Moving top plate of an indoor air slide, 1,500 a year, carrying 2 kg. Datum: x forward from its rear end, y from the centreline, z up from its underside. Sizes in mm.

- Guide carriage below: 40 wide, 46.1 long, centre x 26, top face z 1.5; M3 threads, 3.6 deep, at ±7.5, ±14 from its centre. Yaw up to 23 N m.
- Tooling on z 9.5: M5 at x 8.5, 43.5 and 83.5, y ±17.5; 4 mm pins at x 48.5 and 83.5, y 0.
- M5 mounting screws underneath, reached from above at x 64.5, y ±18.
- End plate at x 97: M4 screws at y 0 and ±12, 3 mm dowels at y ±20, all z 3.7.
- M5 stop screws on y −33, z 4.25, one per end, each taking 829 N. Between them a fixed block sweeps x 17.5 to 79.5, outside y −26.

One stop screw at each end, well outside the plate, suggests a flange along one side. I extrude the table in 6063-T6 with that flange, saw it to 97 mm and mill the flange away between two lugs, 13.5 long. The fixed block passes through the gap. Each root has a 3 mm radius. There 829 N × 8.75 mm on a section 13.5 long and 8.5 high gives 28 N/mm².

The carriage lies in a seat 1.5 deep. One flank bears on a shoulder and the other has 0.15 mm of room. Screw friction, at an estimated 19 N m, is less than the yaw, so the shoulder must help. The seat's end sets the carriage lengthwise, with its threads under their holes. The screws clamp 3 mm of metal.

The tooling threads are blind, 6 deep, so no screw reaches the carriage. One pin gets a hole, the other a 5 mm slot that takes errors of pitch. Two 9.5 mm holes admit the mounting screws.

CAD program (CadQuery, mm):

```python
"""Table."""

import cadquery as cq

LENGTH = 97  # table
HEIGHT = 32
WIDTH = 48.5  # table and end plate
STEP = 1  # band, lugs, block and end plate lie this far under the table's top
LEAD = 0.3  # lead-in chamfer
BREAK = 0.2  # small chamfer on the mouths of the tooling threads
SIDE = WIDTH / 2
DECK = HEIGHT - STEP
M3, M4, M5 = 3, 4, 5
PITCH = {M3: 0.5, M4: 0.7, M5: 0.8}
CLEAR = {M3: 3.4, M4: 4.5, M5: 5.5}
SINK = {M3: 6.5, M4: 8, M5: 9.5}
RAIL_Z = 10
GUIDE_H = 14
CARRIAGE_L = 46.1
CARRIAGE_W = 40
CARRIAGE_X = 26  # from the table's rear
CARRIAGE_HOLES = [(dx, dy) for dx in (-7.5, 7.5) for dy in (-14, 14)]
CARRIAGE_ROOM = 0.15  # the carriage's datum flank lies against a shoulder at -y; a second one, this far off, keys it
TABLE_T = 9.5
TABLE_Z = HEIGHT - TABLE_T
POCKET_DEPTH = RAIL_Z + GUIDE_H - TABLE_Z  # the carriage's seat
POCKET_L = CARRIAGE_X + CARRIAGE_L / 2  # its end stops the carriage with the threads under their holes
POCKET_R = 3.5  # the cutter runs out past the carriage's corners
BAND_W = 11
WORK_ROWS = 35
WORK_XS = (8.5, 43.5, 83.5)
WORK_HOLES = [(x, s * WORK_ROWS / 2) for x in WORK_XS for s in (-1, 1)]
WORK_THREAD, WORK_DRILLED = 6, 7.2  # blind, so that no screw reaches the carriage
ACCESS_X, BOLT_ROWS = 64.5, 36
ACCESS_HOLES = [(ACCESS_X, s * BOLT_ROWS / 2) for s in (-1, 1)]
LOCATE_D, LOCATE_DEPTH = 4.02, 4  # 4 H9 once anodised, for ISO 2338 pins
LOCATE_X, SLOT_X, SLOT_L = WORK_XS[-1], LENGTH / 2, 5
CARRIAGE_SINK = 5
LUG_L, LUG_Y, LUG_R = 13.5, -37.5, 3
STOP_Y, STOP_Z = -33, (TABLE_Z + DECK) / 2
PLATE_SCREW_YS, PLATE_SCREW_Z = (-12, 0, 12), 26.2
PLATE_THREAD, PLATE_DRILLED = 8, 9.3
DOWEL_YS = (-20, 20)
DOWEL_HOLE, DOWEL_ROOM = 3.03, 5.25  # slip fits, shut in between table and plate


def core(d):
    """Tap drill of a coarse thread."""
    return d - PITCH[d]


def locators(hole_x, slot_x):
    """A hole for one locating pin, and a slot for the other, which so takes an error of pitch."""
    return (
        cq.Sketch()
        .push([(hole_x, 0)])
        .circle(LOCATE_D / 2)
        .reset()
        .push([(slot_x, 0)])
        .slot(SLOT_L - LOCATE_D, LOCATE_D)
        .reset()
    )


def table_section(stock=0.0):
    """The table's extrusion with its flange; stock is left on the top lands."""
    top, low, band = TABLE_T + stock, TABLE_T - STEP, BAND_W / 2
    return (
        cq.Workplane("YZ")
        .polyline([(LUG_Y, 0), (SIDE, 0), (SIDE, top), (band, top), (band, low), (-band, low), (-band, top), (-SIDE, top),
                   (-SIDE, low), (LUG_Y, low)])
        .close()
    )


top = cq.Workplane("XY", origin=(0, 0, TABLE_T))
front = cq.Workplane("YZ", origin=(LENGTH, 0, 0))

# The flange is milled away between the two stopper lugs
notch = (
    cq.Workplane("XY", origin=(LENGTH / 2, -1.5 * SIDE, 0))
    .rect(LENGTH - 2 * LUG_L, SIDE)
    .extrude(TABLE_T)
    .edges("|Z and >Y")
    .fillet(LUG_R)
)
table = (
    table_section()
    .extrude(LENGTH)
    .cut(notch)
    .copyWorkplane(front)
    .pushPoints([(STOP_Y, STOP_Z - TABLE_Z)])
    .hole(M5)
)

# Seat for the carriage, open at the rear, with a lead-in
runout_y = (CARRIAGE_W + CARRIAGE_ROOM) / 2 - POCKET_R
pocket = (
    cq.Workplane("XY", origin=(POCKET_L, CARRIAGE_ROOM / 2, 0))
    .center(-POCKET_L / 2, 0)
    .rect(POCKET_L, CARRIAGE_W + CARRIAGE_ROOM)
    .extrude(POCKET_DEPTH)
    .center(POCKET_L / 2, 0)
    .pushPoints([(0, -runout_y), (0, runout_y)])
    .circle(POCKET_R)
    .extrude(POCKET_DEPTH)
)
table = (
    table.cut(pocket)
    .edges(cq.selectors.BoxSelector((0.1, -CARRIAGE_W / 2 - LEAD, -0.1), (ACCESS_X, CARRIAGE_W / 2 + LEAD, 0.1)))
    .chamfer(LEAD)
)

# Work threads, access holes and carriage screws
carriage_screws = [(CARRIAGE_X + dx, dy) for dx, dy in CARRIAGE_HOLES]
table = (
    table.copyWorkplane(top)
    .pushPoints(WORK_HOLES)
    .cboreHole(core(M5), M5, WORK_THREAD, WORK_DRILLED)
    .pushPoints(WORK_HOLES)
    .cskHole(M5, M5 + 2 * BREAK, 90, WORK_THREAD)
    .pushPoints(ACCESS_HOLES)
    .cskHole(SINK[M5], SINK[M5] + 2 * LEAD, 90)
    .pushPoints(carriage_screws)
    .cboreHole(CLEAR[M3], SINK[M3], CARRIAGE_SINK)
    .pushPoints(carriage_screws)
    .cskHole(SINK[M3], SINK[M3] + 2 * LEAD, 90, CARRIAGE_SINK)
)

# Locating hole and slot in the band
table = (
    table.copyWorkplane(cq.Workplane("XY", origin=(0, 0, TABLE_T - STEP)))
    .placeSketch(locators(LOCATE_X, SLOT_X))
    .cutBlind(-LOCATE_DEPTH)
)

# End plate screws and dowels
table = (
    table.copyWorkplane(front)
    .pushPoints([(y, PLATE_SCREW_Z - TABLE_Z) for y in PLATE_SCREW_YS])
    .cboreHole(core(M4), M4, PLATE_THREAD, PLATE_DRILLED)
    .pushPoints([(y, PLATE_SCREW_Z - TABLE_Z) for y in DOWEL_YS])
    .cskHole(DOWEL_HOLE, DOWEL_HOLE + 2 * LEAD, 90, DOWEL_ROOM)
)

result = table
```
